A screw cap closes the drain neck under a 10-litre pesticide tank, and the joint between them must not drip. That is your part; one per aircraft, 400 a year.

The neck's lip is flat, 41 mm outside with a 1 mm round at that edge, and 28 mm inside. The neck opens downward, and a strainer stands up through it into the tank. Its rim, 30 mm across, lies flush with the lip and has only a light push fit to keep it there. The cap presses with a flat face. Below its thread it has a plain recess 41.8 mm wide and 2 mm deep. The cap's port is about 13 mm across, in the middle.

The liquid stands some 200 mm above the joint, so the pressure is only about 2 kPa. The cap is opened by hand to clean the strainer, often daily, and the chemicals vary.

The pressure is slight, so the chemicals and the daily opening decide this part. I choose FKM for its wide resistance to solvents in pesticides, and because it recovers well after being squeezed.

It is a flat ring, cut from 2 mm sheet on a steel-rule die. The thickness fills the plain recess in the cap, so the ring stays clear of the thread. At 41.4 mm outside it has 0.2 mm of play all round: it drops in, yet stays centred while the cap turns.

The 28 mm bore matches the neck. The ring therefore covers the outer millimetre of the strainer's rim and holds it up, without narrowing the way out. Hand-tightening needs to compress it by only about 0.3 mm, or 15%.

The part in build123d (millimetres):

```python
"""Outlet gasket."""

from collections import namedtuple
from build123d import *

X = Vector(1, 0, 0)
Z = Vector(0, 0, 1)
ORIGIN = Vector()
CUT = Mode.SUBTRACT
PITCH = {3: 0.5, 4: 0.7, 5: 0.8, 6: 1, 10: 1.5}  # ISO metric coarse threads
Neck = namedtuple("Neck", "d core pitch bore")
OUTLET_NECK = Neck(45, 41, 4, 28)
THREAD_PLAY = 0.4
CAP_GASKET_T = 2


def facing(at, toward):
    return Plane(at, z_dir=toward).location


def rod(at, along, d, length, mode=Mode.ADD):
    with Locations(facing(at, along)):
        Cylinder(d / 2, length, align=(Align.CENTER, Align.CENTER, Align.MIN), mode=mode)


def drill(holes):
    """Drilled holes with their points; a tapped one is widened to its major diameter."""
    drills = []
    for at, along, d, depth, thread, sink in holes:
        core = (d - PITCH[d] if thread else d) / 2
        mouth = [(sink / 2, 0), (d / 2, (sink - d) / 2)] if sink else [(d / 2, 0)]
        tapped = [(d / 2, thread), (core, thread)] if thread else []
        section = Face(Wire.make_polygon([(r, 0, z) for r, z in [(0, 0), *mouth, *tapped, (core, depth), (0, depth + 0.6 * core)]]))
        drills.append(facing(at, along) * Solid.revolve(section, 360, Axis.Z))
    if drills:
        add(drills, mode=CUT)


def tube(d, wall, length, along=X, holes=()):
    with BuildPart() as part:
        rod(ORIGIN, along, d, length)
        rod(ORIGIN, along, d - 2 * wall, length, CUT)
        drill(holes)
    return part.part


def washer(bore, d, thickness):
    return tube(d, (d - bore) / 2, thickness, Z)


neck = OUTLET_NECK

result = washer(neck.bore, neck.core + THREAD_PLAY, CAP_GASKET_T)
```
